A bench stand has a mast of two side plates, 30 mm apart inside, with a hose between them. This is the right one. Positions are (back, up) in mm from its lower foot screw.

- Foot block: M4 at (0, 0) and (0, 18), reached through a panel slot 3.6 × 24.6 mm. The panel's top is at 39 up.
- Mast head: M4 at (78, 296), and a 3 mm pin at (56, 322) that stands 1.8 mm out of the head. The head's top is at 336 up.
- The two plates are joined at mid-height by a tapped bar behind a front face that leans back 18°. Its M3 holes lie at (−7, 112) and (7, 155), 8 mm from the mast's mid-plane.
- The hose is 11 mm thick. It rises at 1 back, slants from (1, 74) to (68, 221), and rises on at 68 back.
- A parked handpiece of 0.75 kg leans on that front face.
- The mast sees at most 2.5 N m, shared by both plates.
- It is in full view, and wiped with disinfectant.
- 500 a year.

Everything this plate joins lies in one plane, except the bar at mid-height. So I cut it from 3 mm 5052-H32 by laser and bend one flange inward. This alloy bends well at an inside radius of 3 mm, equal to its thickness. The flange's two M3 holes start 2.3 mm from the bend, which would pull them oval, so they are drilled after bending. Powder coat covers it, all but the pin's seat. That is plugged, since 0.1 mm of coat on its wall would leave the 3 mm pin no play.

A tongue 24 mm wide passes through the panel's slot, and shoulders beside it stand on the panel. With half of the 2.5 N m, the tongue sees 1,250 / (3 × 24² / 6) = 4.3 MPa, so the outline can follow the hose and hide it rather than follow strength.

The flange is 58 mm long and reaches 16.5 mm in from the outer face. It stops 1.5 mm short of the mast's middle, so the two flanges never touch before the bar draws them into line. The parked handpiece leans here too, on the round heads of the lower two M3 screws, which stand 1.65 mm proud of the flange.

The pin's seat is a blind hole, 3.2 mm wide and 2 mm deep, milled from inside with a flat bottom. It keeps the head from turning on its screw and leaves the outside clean. A drill won't do: its point would go 0.96 mm deeper, and leave 0.04 mm of the plate.

The part in build123d (millimetres):

```python
"""Right mast plate. Its outer face is x = 0; y points back and z up, with the lower foot screw at y = 60, z = 66."""

import math
from build123d import *

BASE_H = 85
PLATE_T = 10  # the steel bottom plate is the ballast
FOOT_H = 10
SHELL_Z = FOOT_H + PLATE_T
BASE_TOP = SHELL_Z + BASE_H
MAST_GAP = 30
MAST_T = 3
MAST_Y = 60
MAST_TOP = 402
MAST_FRONT, MAST_BACK, MAST_CROWN = 46, 80, 141
MAST_NOSE, MAST_NOSE_Z = 63, 396  # the grip of the hung handpiece lies between the two noses, and its head on the flanges
MAST_KNEE_Z, MAST_KNEE_R = 353, 30
MAST_BOW = (152, 342, 150)
MAST_LEAN = 18
TONGUE_W, TONGUE_Z = 24, 58
TONGUE_SCREWS = (66, 84)
TAB_AT = (51, 172)  # lower end of the flange's front face
TAB_L, TAB_W, TAB_OUT, TAB_BEND_R = 58, 16.5, 8, 3
TAB_SCREW_X, TAB_SCREW_SPAN = 8, 46
HEAD_SCREW = (138, 362)
HEAD_PIN = (116, 388)
HEAD_PIN_SOCKET = (3.2, 2)
CLEARANCE = {2: 2.2, 2.5: 2.9, 3: 3.4, 4: 4.5, 5: 5.5}


def sin(a):
    return math.sin(math.radians(a))


def cos(a):
    return math.cos(math.radians(a))


def tan(a):
    return math.tan(math.radians(a))


def facing(at, way):
    """A place whose z axis points along way."""
    return Plane(at, z_dir=way).location


def outline(corners):
    """A polygon; a third number rounds that corner."""
    with BuildSketch() as sketch:
        Polygon(*[c[:2] for c in corners], align=None)
        for x, y, r in (c for c in corners if len(c) > 2):
            fillet(sketch.vertices().sort_by_distance((x, y, 0))[0], r)
    face = sketch.sketch.face()
    return face if face.normal_at().Z > 0 else -face


def bore(d, depth):
    """A plain hole that goes down from the origin."""
    return Solid.make_cylinder(d / 2, depth, Plane((0, 0, -depth)))


def on_tab(along, behind):
    """(y, z) measured from the lower end of the flanges' front face."""
    return TAB_AT[0] + along * sin(MAST_LEAN) + behind * cos(MAST_LEAN), TAB_AT[1] + along * cos(MAST_LEAN) - behind * sin(MAST_LEAN)


def mast_outline(tab_edge):
    """The side plate, with its flange out to that distance behind the flanges' front face."""
    root = on_tab(0, TAB_OUT)
    knee = (root[0] + (MAST_KNEE_Z - root[1]) * tan(MAST_LEAN), MAST_KNEE_Z, MAST_KNEE_R)
    front, back = MAST_Y - TONGUE_W / 2, MAST_Y + TONGUE_W / 2
    return outline([(MAST_FRONT, BASE_TOP), (front, BASE_TOP), (front, TONGUE_Z, 3), (back, TONGUE_Z, 3), (back, BASE_TOP), (MAST_BACK, BASE_TOP), MAST_BOW,
                    (MAST_CROWN, MAST_TOP), (MAST_NOSE, MAST_TOP, 1.5), (MAST_NOSE, MAST_NOSE_Z, 4), knee, on_tab(TAB_L, TAB_OUT), on_tab(TAB_L, tab_edge), on_tab(0, tab_edge), root])


TAB_PLANE = Plane((0, *TAB_AT), x_dir=(1, 0, 0), z_dir=(0, sin(MAST_LEAN), cos(MAST_LEAN)))  # y points behind the flanges
TAB_FACE = (0, -cos(MAST_LEAN), sin(MAST_LEAN))
TAB_SCREWS = [on_tab((TAB_L + s * TAB_SCREW_SPAN) / 2, 0) for s in (-1, 1)]


def make_left_mast_plate():
    """Its outer face is x = 0."""
    outer = TAB_BEND_R + MAST_T
    with BuildPart() as plate:
        with BuildSketch(Plane.YZ):
            add(mast_outline(outer))
            with Locations(HEAD_SCREW, *[(MAST_Y, z) for z in TONGUE_SCREWS]):
                Circle(CLEARANCE[4] / 2, mode=Mode.SUBTRACT)
        extrude(amount=MAST_T)
        with BuildSketch(TAB_PLANE):
            with Locations((outer, outer)):
                Circle(outer)
                Circle(TAB_BEND_R, mode=Mode.SUBTRACT)
            Rectangle(outer, outer, align=Align.MIN, mode=Mode.INTERSECT)
            with Locations((outer, 0)):
                Rectangle(TAB_W - outer, MAST_T, align=Align.MIN)
        extrude(amount=TAB_L)
        with Locations(*[facing((MAST_GAP / 2 + MAST_T - TAB_SCREW_X, *at), TAB_FACE) for at in TAB_SCREWS]):
            Hole(CLEARANCE[3] / 2, MAST_T + 1)
        with Locations(facing((MAST_T, *HEAD_PIN), (1, 0, 0))):
            add(bore(*HEAD_PIN_SOCKET), mode=Mode.SUBTRACT)
    return plate.part


result = mirror(make_left_mast_plate(), Plane.YZ)
```
